- A tension link at the back of a prosthetic ankle. It lets the ankle close freely but stops it from opening past 5°.
- Datum: the rear pin's axis, with the link reaching forward.
- Both pins carry bushes 10 mm across. The front one moves between 15.8 and 21.1 mm from the rear one; at 21.1 mm the link is taut.
- A plastic liner, about 1.4 mm thick, lies between the link and each bush and has to be backed all round.
- The rear fork is 6.4 mm wide, the front one 8 mm. The ankle tilts 4° to each side.
- Room: 14 mm round the front pin, 11 mm behind the rear one.
- Pull: 1.0 kN each step, 3.6 kN at ultimate load.
- Sweat and rain. Annual need 1,500.

A closed ring backs the liner on every side and carries the pull in two flanks. A link with two round eyes would not let the front pin slide.

Width is set by the narrower fork: 6 mm leaves 0.2 mm on each side. The front end has an 8.7 mm outer radius round a 6.5 mm opening, so its wall is 2.2 mm. Direct tension there is 1,800 / (2.2 × 6) = 136 MPa at the ultimate load. Bending round the ends adds to that and has to be tested, so the steel is stainless 420, hardened to 40 HRC.

The rear end is wider, 11.5 mm in radius, and its wall is 3.1 mm behind the pin. The ring is about 39 mm long.

It is milled inside and out from flat bar, turned over and faced, then hardened and blackened.

The model, in CadQuery:

```python
"""Control ring."""

import math
import cadquery as cq

ANKLE_Z = 56
BEND_Y = -25  # the ankle opens and closes about a line so far ahead of its centre
LEAN = 3.5  # built for a 10 mm heel, the foot leans back so far on a flat floor
TOES_UP = 5
FRONT_JOURNAL_R, FRONT_JOURNAL_ANGLE = 39, 26
REAR_JOURNAL = (53, 66)
RING_WIDTH, RING_R, RING_CENTRE = 6, 11.5, 2
RING_FRONT_R, OPENING_R, OPENING_CENTRE, OPENING_FRONT_R = 8.7, 7.4, 1, 6.5
BEND = (BEND_Y, ANKLE_Z)


def polar(r, angle, centre=(0, 0)):
    return (centre[0] + r * math.cos(math.radians(angle)), centre[1] + r * math.sin(math.radians(angle)))


def front_journal(toes_up=0):
    """Where the front journal lies over the floor when the ankle is bent so far."""
    y, z = polar(FRONT_JOURNAL_R, FRONT_JOURNAL_ANGLE - LEAN, (-BEND_Y, 0))
    return polar(math.hypot(y, z), math.degrees(math.atan2(z, y)) + toes_up, BEND)


SLOT_FAR = math.dist(front_journal(TOES_UP), REAR_JOURNAL)


def pear(centre, r, far, small):
    """A wide round end and a narrow one, whose centres lie so far ahead of the rear journal."""
    rear, front = (-centre, 0), (-far, 0)
    flank = 90 + math.degrees(math.asin((r - small) / (far - centre)))
    return (
        cq.Workplane("YZ")
        .moveTo(*polar(r, -flank, rear))
        .threePointArc(polar(r, 0, rear), polar(r, flank, rear))
        .lineTo(*polar(small, flank, front))
        .threePointArc(polar(small, 180, front), polar(small, -flank, front))
        .close()
    )


def ring_outside():
    """The rear journal is the origin, and the ring reaches forward along -y."""
    return pear(RING_CENTRE, RING_R, SLOT_FAR, RING_FRONT_R)


def ring_opening():
    return pear(OPENING_CENTRE, OPENING_R, SLOT_FAR, OPENING_FRONT_R)


result = (
    ring_outside()
    .extrude(RING_WIDTH / 2, both=True)
    .cut(ring_opening().extrude(RING_WIDTH, both=True))
)
```
